We need a closed passage for cables between the battery hull and the control box above it. Take the top of the hull's roof as zero. The roof is 3 mm mild steel, and the passage is fixed there for good. The box's floor is a 5 mm plate with its top at 85 mm; it is lowered over the passage later and puts no load on it. The 80 mm between them is open to water thrown up by the wheels.

Two 9 mm leads and about ten thinner ones run through. When the battery comes out, its plug, 48 × 36 mm, must pass beside them. Plastic edging at both ends takes 3 mm all round. Inside the box, keep within 48 mm of the axis. Fifty a year.

The plug sets the bore. Its diagonal is √(48² + 36²) = 60 mm, and the leads stay in place while it passes. A tube 80 mm across with a 2 mm wall has a 76 mm bore, or 70 mm inside the edging. With the plug in the middle, 35 − 18 = 17 mm is left beside each long face, enough for the 9 mm leads. Its outside radius of 40 mm stays inside the 48 mm allowed.

Nothing loads it, so the wall only has to weld well to a 3 mm roof. Mild steel S235 matches the hull and takes the same powder coat after welding.

It is sawn from stock tube, square at both ends, with no other work. It runs from the underside of the roof to 5 mm above the box's floor: 3 + 85 + 5 = 93 mm. The roof's full thickness is then there for the weld, and the upper end stands clear of the floor for a seal.

The floor's hole is 81 mm, which leaves a ring (81 − 80) / 2 = 0.5 mm wide round the tube. A tube of 88 mm, level with the floor, gives a seal no wall to hold to, and water from the wheels gets in among the electronics. The 5 mm above the floor are that wall; the edging at this end sits higher by as much. Once the floor is down, a 5 mm bead of elastic sealant goes all round the tube there and closes the ring. It reaches 40 + 5 = 45 mm from the axis, inside the 48 mm allowed; it is cut and renewed whenever the floor is lifted.

CAD program (CadQuery, mm):

```python
"""Riser. z runs up from the ground: the top of the hull's roof, zero in the brief, lies at z = FRAME_TOP."""

import cadquery as cq

FRAME_TOP = 338
FRAME_SHEET = 3
RISER_D = 80
RISER_WALL = 2
RISER_PROUD = 5  # above the box's floor, for the bead of sealant round it
RAIL_H = 80
SHELF_Z, SHELF_T = FRAME_TOP + RAIL_H, 5
BOX_LOW = SHELF_Z + SHELF_T

riser = (
    cq.Workplane("XY", origin=(0, 0, FRAME_TOP - FRAME_SHEET))
    .circle(RISER_D / 2)
    .circle(RISER_D / 2 - RISER_WALL)
    .extrude(BOX_LOW + RISER_PROUD - (FRAME_TOP - FRAME_SHEET))
)

result = riser
```
